Design the mouth through which a 10 L spray tank is filled. Growers open it many times a day with wet gloves, and it must not leak when the drone tilts.

Heights are from the tank's flat top.
- The tank is HDPE, 3 mm thick, with a 50 mm hole. The flat round it reaches 33 mm from the hole's centre.
- The screw cap has an M56 x 2 thread and a flat rubber gasket, 2 mm thick, from 45 to 56 mm across. Its skirt reaches 11 mm below the mouth's top.
- A basket strainer hangs in the mouth: body 44 mm, rim 47.5 mm across and 1.2 mm thick. The closed cap should hold it down.

The joint to the tank is permanent and tight against crop chemicals. Quantity: 200 a year.

HDPE welds soundly only to itself, so the neck is HDPE too, and spin-welding asks for a round piece. At 200 a year it is turned from stock and needs no mould.

A 64 mm flange, 2 mm thick, gives the weld a ring 7 mm wide. A 50 mm spigot, as deep as the tank's wall, centres it. The neck is 14 mm high, so the cap's skirt stops about 1 mm above the flange and the gasket always closes first.

The 45 mm bore passes the strainer. Its rim lies in a seat 48 mm across and 1.5 mm deep, just low enough for the squeezed gasket to press on it.

The gasket seals on a bead 0.8 mm wide and 0.6 high. That is about 120 mm², against 410 for the whole rim, so a gloved hand can close it tight and open it again.

CAD program (CadQuery, mm):

```python
"""Filler neck."""

import cadquery as cq

LEAD_IN = 0.5
TANK_WALL = 3
NECK_FLANGE = 2
D, PITCH, BORE, SPIGOT, FLANGE, HIGH = 56, 2, 45, 50, 64, 14
BEAD_D, BEAD_HIGH = 49.6, 0.6
STRAINER_FLANGE = 48
STRAINER_SEAT = 1.5


def neck_outside():
    """From the mouth down to the flange, which is spin-welded to the tank at z = 0."""
    r, root = D / 2, D / 2 - 0.7 * PITCH
    top = HIGH - BEAD_HIGH  # it seals under a hand's torque
    return [
        (BEAD_D / 2, HIGH),
        (BEAD_D / 2, top),
        (root, top),
        (r, top - 0.7 * PITCH),
        (r, NECK_FLANGE + 2 * PITCH),
        (root, NECK_FLANGE + 2 * PITCH),
        (root, NECK_FLANGE),
        (FLANGE / 2, NECK_FLANGE),
        (FLANGE / 2, 0),
    ]


def neck_spigot():
    return [
        (SPIGOT / 2, 0),
        (SPIGOT / 2, LEAD_IN - TANK_WALL),
        (SPIGOT / 2 - LEAD_IN, -TANK_WALL),
    ]


result = (
    cq.Workplane("XZ")
    .polyline([(BORE / 2, HIGH), *neck_outside(), *neck_spigot(), (BORE / 2, -TANK_WALL)])
    .close()
    .revolve(360, (0, 0), (0, 1))
    .faces(">Z")
    .workplane(origin=(0, 0, HIGH))
    .hole(STRAINER_FLANGE, STRAINER_SEAT)
)
```
